On a small rover, one of these reaches from the gear case to the steered wheel on each side of an axle. Datum: the axle's centre, x outward, y toward the truck's middle, z up.

- Gear case: flat face at x = 21, with M3 screws coming out of it at y = ±13.5.
- A 5 mm drive shaft runs along x. Its joint, 12 mm across, sits at x = 110 and bends 25°.
- Kingpins at x = 110: shoulder screws with M3 threads 4 mm long enter from above and below, at z = ±11. The wheel's knuckle turns outside those faces.
- Damper ball stud: seat at (76, -33), looking toward -y, M3.
- Suspension stay at x = 58 and servo plate at x = 34: M3 from below, seats at z = -11.
- Wheel load 44 N at x = 155.
- Eight a year, left and right alike if possible.

The beam must join five neighbours at exact places, and it is lightly loaded: 44 N × 79 mm at the damper gives under 3 MPa in a 16 by 22 mm section. Fit therefore sets the sizes. It is milled from 6061 plate and anodised.

A flange 36 mm wide takes the gear case's screws, and the beam then narrows to 16 mm. An 8.5 mm bore clears the shaft. At the outer end a fork, 14 mm high inside, leaves 1 mm above and below the joint. Its jaws are 4 mm thick, the full length of the kingpins' threads.

An arm 8 mm wide reaches out to the damper's seat, in the same outline cut.

The beam is the same above and below its mid-plane, and its upright M3 holes go right through. Turned over, one piece serves left and right.

The part in build123d (millimetres):

```python
"""Axle beam."""

from build123d import *

WHEELBASE = 370
CASE_HALF = 21
BEAM_H, BEAM_W, BEAM_FLANGE, BEAM_SCREW_Y, BEAM_BORE, BEAM_JAW = 22, 16, 36, 13.5, 8.5, 4
KINGPIN_X = 110
SERVO_PLATE_SCREW = 34
DAMPER_FOOT = 76
BALL_STAND = 8.5
STAY_X = 58
DECK_L = 430
DECK_T = 3.04
DAMPER_Y = (WHEELBASE - DECK_L) / 2 - DECK_T - BALL_STAND
TOP = (Align.CENTER, Align.CENTER, Align.MAX)
SIDES = (1, -1)


def rounded(*corners):
    """Polygon of corners (x, y) or (x, y, radius)."""
    with BuildSketch(mode=Mode.PRIVATE) as outline:
        Polygon(*[c[:2] for c in corners], align=None)
        for corner in corners:
            if len(corner) == 3:
                fillet(outline.vertices().sort_by_distance((*corner[:2], 0))[0], corner[2])
    face = outline.face()
    return face if face.normal_at().Z > 0 else -face


def drill(d, depth, *places):
    """Holes that run down the z of each place."""
    with Locations(*places):
        Cylinder(d / 2, depth, align=TOP, mode=Mode.SUBTRACT)


def facing(point, way):
    """The place at point whose z looks along way."""
    return Plane(origin=point, z_dir=way).location


w, flange, foot = BEAM_W / 2, BEAM_FLANGE / 2, DAMPER_Y + BALL_STAND
with BuildPart() as beam:
    with BuildSketch():
        add(rounded((CASE_HALF, -flange), (CASE_HALF + 10, -flange, 3), (CASE_HALF + 17, -w, 5), (DAMPER_FOOT - 4, -w, 4), (DAMPER_FOOT - 4, foot, 1), (DAMPER_FOOT + 4, foot, 1), (DAMPER_FOOT + 4, -w, 4),
                    (KINGPIN_X - 16, -w), (KINGPIN_X, -6.5), (KINGPIN_X, 6.5), (KINGPIN_X - 16, w), (CASE_HALF + 17, w, 4), (CASE_HALF + 10, flange, 3), (CASE_HALF, flange)))
        with Locations((KINGPIN_X, 0)):
            Circle(6.5)
    extrude(amount=BEAM_H / 2, both=True)
    with BuildSketch(Plane.XZ):  # fork round the shaft's joint
        with Locations((KINGPIN_X - 7.5, 0)):
            RectangleRounded(20, BEAM_H - 2 * BEAM_JAW, 2.9, align=(Align.MIN, Align.CENTER))
    extrude(amount=w, both=True, mode=Mode.SUBTRACT)
    drill(BEAM_BORE, KINGPIN_X, facing((CASE_HALF, 0, 0), (-1, 0, 0)))
    drill(3, 8.5, *[facing((CASE_HALF, s * BEAM_SCREW_Y, 0), (-1, 0, 0)) for s in SIDES])
    drill(3, 9, facing((DAMPER_FOOT, foot, 0), (0, -1, 0)))
    drill(3, BEAM_H, *[(x, 0, BEAM_H / 2) for x in (KINGPIN_X, STAY_X, SERVO_PLATE_SCREW)])

result = beam.part
```
